A take-out robot's beam rests on a welded pedestal. This part joins the two and gives the beam a flat seat.

Datum: middle of the pedestal's foot in plan; x along the beam, y to the rear.

- Below: two upright 6 mm steel plates centred on y = ±59, their top edges running from x = −102 to 510. The joint is permanent.
- Above: a steel tube, y = −66 to 134, with corners rounded to 12 mm and a flat underside between them, y = −54 to 122. Nothing may stand out beyond its sides.
- Eight M10 screws enter the tube from below: at y = −38, x = −145, 516 and 602; at y = 100, x = −145, 75, 295, 516 and 602.
- Load: 190 N m tipping the beam forward, and 610 N at x = 1,120.
- Seat flat enough not to twist the tube when screwed down.
- Indoors, oil mist; 300 a year.

The seat's flatness matters more than strength. Forward tipping pulls on the five rear screws: 190 N m over 154 mm, from the front of the tube's flat, is 1.2 kN, or about 0.25 kN each, at 38 mm outside the upright plate. The 610 N tips the beam endways over the uprights' ends at x = 510: 372 N m over 655 mm is 0.57 kN, or at most 0.28 kN on each of the two screws at x = −145. The rear one of these carries both, 0.53 kN at 57 mm from the upright's corner. Even a strip 50 mm wide would see only 25 MPa from that, so steel of 12 mm hardly notices it.

Welding will pull the plate out of flat, so it starts thicker, is welded to the pedestal, and is then faced to 12 mm. S235 welds readily to the steel uprights. The outline is a plain laser-cut rectangle, 806 x 194 mm with 4 mm corners. It ends 2 mm inside the tube's front and 4 mm inside its rear, and runs from x = −166 to 640 so that it surrounds the outermost screws.

The eight 11 mm holes are drilled after facing, which keeps weld shrinkage out of their positions. All of them lie outside the pedestal's walls, where a key can reach the heads.

CAD program (CadQuery, mm):

```python
"""Saddle."""

import cadquery as cq

CLEAR = {3: 3.4, 4: 4.5, 5: 5.5, 6: 6.6, 8: 9, 10: 11}
SADDLE_X = (-166, 640)
SADDLE_Y = (-64, 130)
SADDLE_T = 12
NUT_BAR_XS = (-145, 516, 602, 75, 295)
NUT_BAR_YS = (-38, 100)
BEAM_SCREWS = [(x, y) for y, count in zip(NUT_BAR_YS, (3, 5)) for x in NUT_BAR_XS[:count]]

saddle = (
    cq.Workplane("XY")
    .box(SADDLE_X[1] - SADDLE_X[0], SADDLE_Y[1] - SADDLE_Y[0], SADDLE_T, centered=False)
    .translate((SADDLE_X[0], SADDLE_Y[0], 0))
    .edges("|Z")
    .fillet(4)
)

# Clearance holes
saddle = saddle.cut(
    cq.Workplane("XY")
    .pushPoints(BEAM_SCREWS)
    .circle(CLEAR[10] / 2)
    .extrude(SADDLE_T)
)

result = saddle
```
